The dispensing head's tools all hang on this vertical plate. Datum: middle of its lower front edge; x right, z up.

- Carriage behind: M5 from the front, x ±53, z 188, 228, 268.
- Valve bracket: M4 from the front, x −47 and −4, z 62. Camera bracket: same, x −47, z 108 and 144. Both are slotted and get readjusted.
- Syringe holder: M4 from behind, x 38 and 50, z 93. Guard posts: M3 from behind, x ±60.5, z 30 and 127.
- Height sensor: on the right edge, x 66, M4 at z 12 and 46.
- Lead grommet: 18 × 41 mm, 5.5 mm corners, centred on x 46, z 124.5.

Screw heads of a fixed cover pass 1.35 mm behind the plate, so nothing may stand out there. Worst load: 5 kg at the nozzle, 49 mm ahead of the front face at z −6, which should hardly move. 300 a year.

Stiffness sets the thickness. The tool's weight bends the plate by 49 N × 55 mm = 2.7 N·m below the lowest carriage screws. At 12 mm of aluminium the lower edge moves 2700 × 188² / (2 × 69 000 × 19 000) = 0.036 mm. At 8 mm it would be 0.12 mm.

The same 12 mm leaves 4 mm of metal on each side of the M4 threads in the right edge.

I mill it from 6061-T6 plate, 132 × 283 mm, from both faces. The M5 holes are counterbored at the front. Those for syringe holder and guard posts are counterbored at the back, so their heads stay below the surface and clear the cover's screws. Valve and camera brackets get M4 threads right through the plate, so they can be reset from the front without a nut. The grommet's window is cut through with its 5.5 mm corners.

The part in FreeCAD (millimetres):

```python
"""Slide plate."""

import FreeCAD as App
import Part
from FreeCAD import Vector


def grid(us, vs):
    return [(u, v) for u in us for v in vs]


def pair(half, middle=0):
    return (middle - half, middle + half)


def row(count, pitch, middle=0):
    return [middle + (k - (count - 1) / 2) * pitch for k in range(count)]


def shifted(points, du=0, dv=0):
    return [(u + du, v + dv) for u, v in points]


PITCH = {3: 0.5, 4: 0.7, 5: 0.8, 6: 1, 8: 1.25, 12: 1.75}
TAP_DRILL = {3: 2.5, 4: 3.3, 5: 4.2, 6: 5, 8: 6.8, 12: 10.2}
CLEAR = {3: 3.4, 4: 4.5, 5: 5.5, 6: 6.6, 8: 9, 12: 13}
COUNTERBORE = {3: 6.5, 4: 8, 5: 9.5, 6: 11}
SLIDE_W, SLIDE_H, SLIDE_T = 132, 283, 12
SLIDE_SCREWS = grid(pair(53), row(3, 40, 228))
SLIDE_PORT = ((37, 55), (104, 145), 5.5)
GUARD_T = 2
BAR_T = 7
BAR_SCREWS = (30, 127)
BAR_X = SLIDE_W / 2 - GUARD_T - BAR_T / 2
CAMERA_SLOTS = grid([-47], (108, 144))
HEAD_SLOTS = grid((-47, -4), [62])
SYRINGE_AT = (44, -38, 14)
HOLDER_Z = 93
HOLDER_SCREWS = pair(6)
LASER_BRACKET_SCREWS = grid([SLIDE_T / 2], (12, 46))
FACING = {"+X": Vector(1, 0, 0), "+Y": Vector(0, 1, 0), "-Y": Vector(0, -1, 0)}


def spots(side, at, points):
    k = "XYZ".index(side[1])
    return [Vector(*p[:k], at, *p[k:]) for p in points]


def panel(u, v, r):
    """Plate-thick block with corner radius r, seen along Y."""
    (u0, u1), (v0, v1) = u, v
    box = Part.makeBox(u1 - u0, SLIDE_T, v1 - v0, Vector(u0, 0, v0))
    corners = [e for e in box.Edges if e.BoundBox.YLength > SLIDE_T / 2]
    return box.makeFillet(r, corners)


def drilled(side, at, d, depth, points):
    return [Part.makeCylinder(d / 2, depth, p, FACING[side] * -1) for p in spots(side, at, points)]


def tapped(side, at, m, depth, points):
    """A blind thread; its core hole goes three pitches deeper. Through threads are drilled() at the major diameter."""
    return (drilled(side, at, m, depth, points)
            + drilled(side, at, TAP_DRILL[m], depth + 3 * PITCH[m], points))


def counterbored(side, at, m, through, points):
    return (drilled(side, at, CLEAR[m], through, points)
            + drilled(side, at, COUNTERBORE[m], m + 0.5, points))


HOLDER_HOLES = shifted(grid(HOLDER_SCREWS, [HOLDER_Z]), SYRINGE_AT[0])

part = Part.makeBox(SLIDE_W, SLIDE_T, SLIDE_H, Vector(-SLIDE_W / 2, 0, 0))
cuts = counterbored("-Y", 0, 5, SLIDE_T, SLIDE_SCREWS)
cuts += drilled("-Y", 0, 4, SLIDE_T, CAMERA_SLOTS + HEAD_SLOTS)
cuts += counterbored("+Y", SLIDE_T, 3, SLIDE_T, grid(pair(BAR_X), BAR_SCREWS))
cuts += counterbored("+Y", SLIDE_T, 4, SLIDE_T, HOLDER_HOLES)
cuts.append(panel(*SLIDE_PORT))
cuts += tapped("+X", SLIDE_W / 2, 4, 9, LASER_BRACKET_SCREWS)

result = part.cut(cuts).removeSplitter()
Part.show(result)
```
